Before each delivery the electronics box of an ROV is pumped down through a port in its lid; this plug closes that port for the dive and must come out again for the next test. The port is an M24 x 1.5 thread through 16 mm of aluminium. Round it, in the lid's outer face, lies an O-ring groove from 26 to 31.4 mm in diameter, which the plug has to cover. A rib 22 mm high stands 36 mm from the port's axis. The plug sees 30 bar of fresh or sea water, and 30 are needed a year.

The sea pushes the plug inward with about 3 x π/4 x 26² = 1,600 N, so its shoulder carries the load on the lid and the thread only holds it in place. Aluminium 6061-T6, the lid's own metal family, avoids a galvanic pair there. Turning makes the stud and shoulder in one chucking, a mill cuts the hexagon, and the part is anodised.

The stud is 15 mm long and stays inside the lid. Its first 3 mm under the shoulder are relieved to 21.8 mm, so the thread runs out cleanly and the shoulder seats flat.

The head is a hexagon 50 mm across flats and 13 high. It covers the groove with a wide margin. Its corners are turned to 56 mm, which leaves 8 mm to the rib for a socket spanner's wall.

CAD program (build123d, mm):

```python
"""Service plug."""

from build123d import *

PORT_RELIEF = 3
PLUG_M = 24
PLUG_AF, PLUG_D, PLUG_H, PLUG_STUD = 50, 56, 13, 15


def half_section(points):
    """(diameter, z) corners as a face to revolve about Z."""
    with BuildSketch(Plane.XZ) as half:
        Polygon(*[(d / 2, z) for d, z in points], align=None)
    return half.sketch


def groove(inner, outer, a, b):
    """Cuts a groove about Z between two diameters, from a to b."""
    revolve(half_section([(inner, a), (outer, a), (outer, b), (inner, b)]), Axis.Z, mode=Mode.SUBTRACT)


def stud(m, length):
    """The threaded end of a port fitting, from its tip to the shoulder at z = 0."""
    return [(m - 2, -length), (m, 1 - length), (m, 0)]


def thread_relief(m):
    """Cuts the run-out groove of a port fitting, under its shoulder."""
    groove(m - 2.2, m + 1, -PORT_RELIEF, 0)


PLUG_STUD_END = stud(PLUG_M, PLUG_STUD) + [(PLUG_D, 0), (PLUG_D, PLUG_H - 1)]
PLUG_HEAD = [(PLUG_AF - 2, PLUG_H), (PLUG_D, PLUG_H - 1)]


def plug_hexagon():
    with BuildSketch() as hexagon:
        RegularPolygon(PLUG_AF / 2, 6, major_radius=False)
    return hexagon.sketch


with BuildPart() as plug:
    revolve(half_section([(0, -PLUG_STUD)] + PLUG_STUD_END + [PLUG_HEAD[0], (0, PLUG_H)]), Axis.Z)
    thread_relief(PLUG_M)
    extrude(plug_hexagon(), PLUG_STUD, both=True, mode=Mode.INTERSECT)

result = plug.part
```
